For the long side of a cabinet cart we need the door that latches on its left, seen from outside. Datum: the opening's lower left corner, on the cabinet's outer face.

- Opening: 545 wide, 897.6 high, between a corner post on the left and a mullion on the right.
- Hinge on the right: a piano hinge, 880 mm long, that needs a 3 mm gap.
- Flush snap-in latch: cut-out 56 × 40 mm, centred 49 mm from the post and 579 mm up. It grips sheet 1.2 mm thick.
- The closed door rests on a stop 14 mm behind the outer face. The stop reaches 12 mm out from the post, 499 to 539 mm up.
- At the top left, a hand must reach round the post with the door shut: at least 40 mm wide and 170 mm high.
- The door is slammed daily and wiped wet.
- 80 a year, as light as practical.

The latch grips 1.2 mm, so that is the sheet. To make it stiff enough for slamming, I fold all four edges back by 14 mm. The folds then land on the stop with the face flush, and the hinge gets a straight flange to be welded to.

With 3 mm all round, the door is 539 × 891.6 mm. The latch's cut-out is centred 46 mm from the left edge and 130 mm above the door's middle.

At the top left corner a notch, 45 × 187 mm, goes through face and folds. With the gap it opens 48 × 190 mm beside the post, enough for a gloved hand. It costs the door its folds at that corner, but it ends more than 100 mm above the latch, where the closing force acts.

The blank is laser-cut and folded. Its open edges are broken by 0.3 mm, and it is powder-coated with the cabinet.

The part in FreeCAD (millimetres):

```python
"""Side door left, seen from outside: x points right, y up and z out of the cabinet.

The origin is the middle of the door's face, 272.5 mm to the right of the opening's lower left corner and 448.8 mm above it.
"""

import FreeCAD as App
import Part
from FreeCAD import Vector

EDGE_BREAK = 0.3  # on the open cut edges of sheets that are too large to tumble
HOOD_TOP = 380
DECK_H = 24
DECK_TOP = HOOD_TOP + DECK_H
PAD_H = 14
CART_TUBE = (40, 30, 2)
RIM_Z = DECK_TOP + PAD_H
CAB_Z = RIM_Z + CART_TUBE[1]
CAB_L, CAB_H, CAB_T = 1180, 1000, 1.2
BAR = 30
SILL_H = 70
POST_Z, POST_H = CAB_Z + CAB_T, CAB_H - 2 * CAB_T
DOOR_GAP, DOOR_DEPTH, NOTCH = 3, 14, (45, 187)
DOOR_Z, DOOR_H = POST_Z + SILL_H + DOOR_GAP, POST_H - BAR - SILL_H - 2 * DOOR_GAP
SIDE_DOOR_W = CAB_L / 2 - 1.5 * BAR - 2 * DOOR_GAP
LATCH_Z = CAB_Z + 650
LATCH_IN = 46
LATCH_HOLE = (56, 40)


def block(x, y, z):
    """A box between two values on each axis."""
    return Part.makeBox(abs(x[1] - x[0]), abs(y[1] - y[0]), abs(z[1] - z[0]), Vector(min(x), min(y), min(z)))


def rounded_bar(w, l, bottom, top, r):
    """A bar along y, centred on the z axis, with its two long top edges rounded."""
    bar = block((-w / 2, w / 2), (-l / 2, l / 2), (bottom, top))
    edges = [e for e in bar.Edges if abs(e.CenterOfMass.z - top) < 1e-6 and abs(e.CenterOfMass.y) < 1e-6]
    return bar.makeFillet(r, edges)


def folded(span, run, h, t):
    """A sheet along y with both sides folded down, with square bends of inside radius t."""
    return rounded_bar(span, run, -h, 0, 2 * t).cut(rounded_bar(span - 2 * t, run, -h, -t, t))


def pan(w, l, h, t):
    """A sheet with its face on z = 0 and all four edges folded down."""
    sides = folded(w, l - 4 * t, h, t)
    ends = folded(l, w - 4 * t, h, t).rotated(Vector(0, 0, 0), Vector(0, 0, 1), 90)
    return sides.fuse(ends).removeSplitter()


width = SIDE_DOOR_W
hand = -1

part = pan(width, DOOR_H, DOOR_DEPTH, CAB_T)
notch_x, notch_y = hand * (width / 2 - NOTCH[0]), DOOR_H / 2 - NOTCH[1]
part = part.cut(block((notch_x, hand * width), (notch_y, DOOR_H), (-2 * DOOR_DEPTH, 1)))

# Both sides of the folds' free edges and of the notch, but not the corner reliefs.
# The chamfers of the notch run on round the bends and down the folds.
cut_edges = []
for e in part.Edges:
    c = e.CenterOfMass
    on_cut = abs(c.z + DOOR_DEPTH) < 1e-4 or abs(c.x - notch_x) < 1e-4 or abs(c.y - notch_y) < 1e-4
    if on_cut and e.Length > DOOR_DEPTH:
        cut_edges.append(e)
part = part.makeChamfer(EDGE_BREAK, cut_edges)

latch_x, latch_y = hand * (width / 2 - LATCH_IN), LATCH_Z - DOOR_Z - DOOR_H / 2
latch = block(
    (latch_x - LATCH_HOLE[0] / 2, latch_x + LATCH_HOLE[0] / 2),
    (latch_y - LATCH_HOLE[1] / 2, latch_y + LATCH_HOLE[1] / 2),
    (-2 * CAB_T, CAB_T),
)
latch = latch.makeFillet(1, [e for e in latch.Edges if abs(e.Length - 3 * CAB_T) < 1e-6])
part = part.cut(latch)

result = part
Part.show(result)
```
